- Second guard against bending a wearer's elbow backward, should the joint's main stop fail.
- It hangs from the inner face of a 3 mm side plate, at a 4.5 mm hole 56 mm from the elbow axis. The plate's face is the datum.
- The forearm link's heel swings past in a layer 11.4 to 18.9 mm from the datum. The joint's gap is 20 mm deep.
- The heel must be caught 1° after the main stop. Its flank then lies 4 mm from the hole's axis, and the contact is 44 mm from the elbow axis along the flank.
- Load: 9 kg on the straight arm, 135 mm beyond the elbow, gives 12 N m.
- Open to dust and sweat; 20 a year.

A plain round pin meets the heel the same way however it is turned, so it needs no alignment. The flank's distance makes it 8 mm in diameter.

It is 18 mm long. That covers 6.6 mm of the heel's 7.5 mm thickness and leaves 2 mm to the far side of the gap.

The stop force is 12 N m / 0.044 m = 270 N, about 15 mm from the plate. That bends the pin's root with 4 N m. With an M4 thread inside, the section modulus is 47 mm³, so the stress is about 85 MPa. Stainless 303 carries this without a coating and turns well.

An M4 thread, 9 mm deep, takes a screw through the plate. Both ends are chamfered.

CAD program (FreeCAD, mm):

```python
"""Elbow stop."""

import FreeCAD as App
import Part
from FreeCAD import Vector

LEAD_IN = 0.5
PITCH = {2: 0.4, 3: 0.5, 4: 0.7, 5: 0.8, 6: 1, 8: 1.25, 12: 1.75}
SHORT_THREAD = 9
GAP = 20
TAIL_PIN = 8


def drilled(d, depth):
    """Hole with the drill's point, down from the origin."""
    point = 0.3 * d
    hole = Part.makeCylinder(d / 2, depth, Vector(0, 0, -depth))
    tip = Part.makeCone(0, d / 2, point, Vector(0, 0, -depth - point))
    return hole.fuse(tip).removeSplitter()


def tapped(d, depth):
    """Blind thread, drilled three pitches deeper."""
    drill = drilled(d - PITCH[d], depth + 3 * PITCH[d])
    thread = Part.makeCylinder(d / 2, depth, Vector(0, 0, -depth))
    return drill.fuse(thread).removeSplitter()


TAIL_PIN_L = GAP - 2


def make_elbow_stop():
    """Hangs from the side plate, just behind the forearm's heel: a second guard against overextension. z = 0 is the plate's inner face, and the pin runs toward -z."""
    pin = Part.makeCylinder(TAIL_PIN / 2, TAIL_PIN_L, Vector(0, 0, -TAIL_PIN_L))
    rims = [e for e in pin.Edges if isinstance(e.Curve, Part.Circle)]
    pin = pin.makeChamfer(LEAD_IN, rims)
    return pin.cut(tapped(4, SHORT_THREAD))


result = make_elbow_stop()
Part.show(result)
```
